Customers plug a robot's cables into this plate, which places the connectors exactly and covers the rough openings of a sheet panel behind it. Measure from the connectors' vertical centre line and the robot's underside, in millimetres.

- 37-way D-sub plug at height 251, mounted from behind, upright, with its row of 19 pins on the right as seen from the front: posts M3, 63.5 apart. Its shell stands 6 forward of the plate's rear face, and the mating hood needs 20 × 73 around it.
- Circuit board behind the plug: M2.5 standoffs 78 apart, same centre.
- Spare port at 193: 13 mm hole with M2.5 threads on a 15.5 square.
- Power connector at 130: opening 24 × 68, four M3 screws on 17.5 × 86 that go on into the panel.
- Panel: two more M3 fixings at ±10, height 302.5. Its openings are 20 × 87, 21 × 21 and 24 × 68 at the same three heights.
- Room: 18 to either side, height 25 to 311.

Clean, dry air. 300 a year.

The plate is flat and full of openings, so I laser-cut it from 304 sheet and mill only the one recess. Stainless needs no coating where plugs scrape it.

It is 35 mm wide, inside the 36 mm available, and runs from height 80 to 307. That covers all three panel openings and every fixing. The corners are cut back by 1.5 mm.

A thickness of 2 mm gives the M2.5 threads for standoffs and spare port about four turns. For the D-sub it is too much: the hood would stop early on the face. A recess of 20 × 73 mm, 1 mm deep, lets the shell stand 5 mm proud. The opening inside it follows the plug's D-shaped shell with 0.5 mm of clearance along the sides and 0.4 mm at the slanted ends.

Two M3 screws hold the top. The power connector's four screws pass through 3.4 mm holes and clamp the lower end, so it needs no fixings of its own.

The part in CadQuery (millimetres):

```python
"""Connector plate, lying on its rear face: x runs to the right from the connectors' centre line, y is the height over the robot's underside, and z points forward."""

import math
import cadquery as cq

PLATE_W, PLATE_T, PLATE_Z = 35, 2, (80, 307)
PLATE_SCREWS = [(-10, 302.5), (10, 302.5)]
DSUB_Z = 251
DSUB_POSTS = 63.5
BOARD_PITCH = 78
BLANK_Z, BLANK_HOLE, BLANK_SQUARE = 193, 13, 15.5
SOCKET_Z, SOCKET_HOLES, SOCKET_WINDOW = 130, (17.5, 86), (24, 68)  # heavy-duty bulkhead housing, size 16A
PLATE_CHAMFER = 1.5
HOOD_RECESS = (20, 73, 4)
METRIC = {2: (2.4, 0.4, 3.8, 1.5), 2.5: (2.9, 0.45, 4.5, 2), 3: (3.4, 0.5, 5.5, 2.5), 4: (4.5, 0.7, 7, 3), 5: (5.5, 0.8, 8.5, 4), 6: (6.6, 1, 10, 5), 8: (9, 1.25, 13, 6)}


def grid(dx, dy, x=0, y=0):
    return [(x + i * dx / 2, y + j * dy / 2) for i in (-1, 1) for j in (-1, 1)]


def discs(d, points):
    return cq.Workplane("XY").pushPoints(points).circle(d / 2).extrude(PLATE_T)


def centred(w, h, r, y, z0, z1):
    return (
        cq.Workplane("XY", origin=(0, y, z0))
        .rect(w, h)
        .extrude(z1 - z0)
        .edges("|Z")
        .fillet(r)
    )


DSUB_HOLES = [(0, DSUB_Z + s * DSUB_POSTS / 2) for s in (-1, 1)]
BOARD_HOLES = [(0, DSUB_Z + s * BOARD_PITCH / 2) for s in (-1, 1)]
SOCKET_SCREWS = grid(*SOCKET_HOLES, y=SOCKET_Z)


def d_shape(grow):
    """The inside of a 37-way D-sub plug's shell, grown all round."""
    w, h, r = 4.2 + grow, 27.7 + grow, 2.5 + grow
    lean = 2 * w * math.tan(math.radians(10))
    return (
        cq.Workplane("XY", origin=(0, DSUB_Z, 0))
        .polyline([(-w, lean - h), (w, -h), (w, h), (-w, h - lean)])
        .close()
        .extrude(PLATE_T)
        .edges("|Z")
        .fillet(r)
    )


plate = (
    cq.Workplane("XY", origin=(0, sum(PLATE_Z) / 2, 0))
    .box(PLATE_W, PLATE_Z[1] - PLATE_Z[0], PLATE_T, centered=(True, True, False))
    .edges("|Z")
    .chamfer(PLATE_CHAMFER)
    .cut(centred(*HOOD_RECESS, DSUB_Z, PLATE_T / 2, PLATE_T))  # recess for the mating hood
    .cut(d_shape(1))
    .cut(centred(*SOCKET_WINDOW, 2, SOCKET_Z, 0, PLATE_T))
    .cut(discs(BLANK_HOLE, [(0, BLANK_Z)]))
    .cut(discs(2.5, grid(BLANK_SQUARE, BLANK_SQUARE, y=BLANK_Z) + BOARD_HOLES))
    .cut(discs(METRIC[3][0], PLATE_SCREWS + SOCKET_SCREWS + DSUB_HOLES))
)

result = plate
```
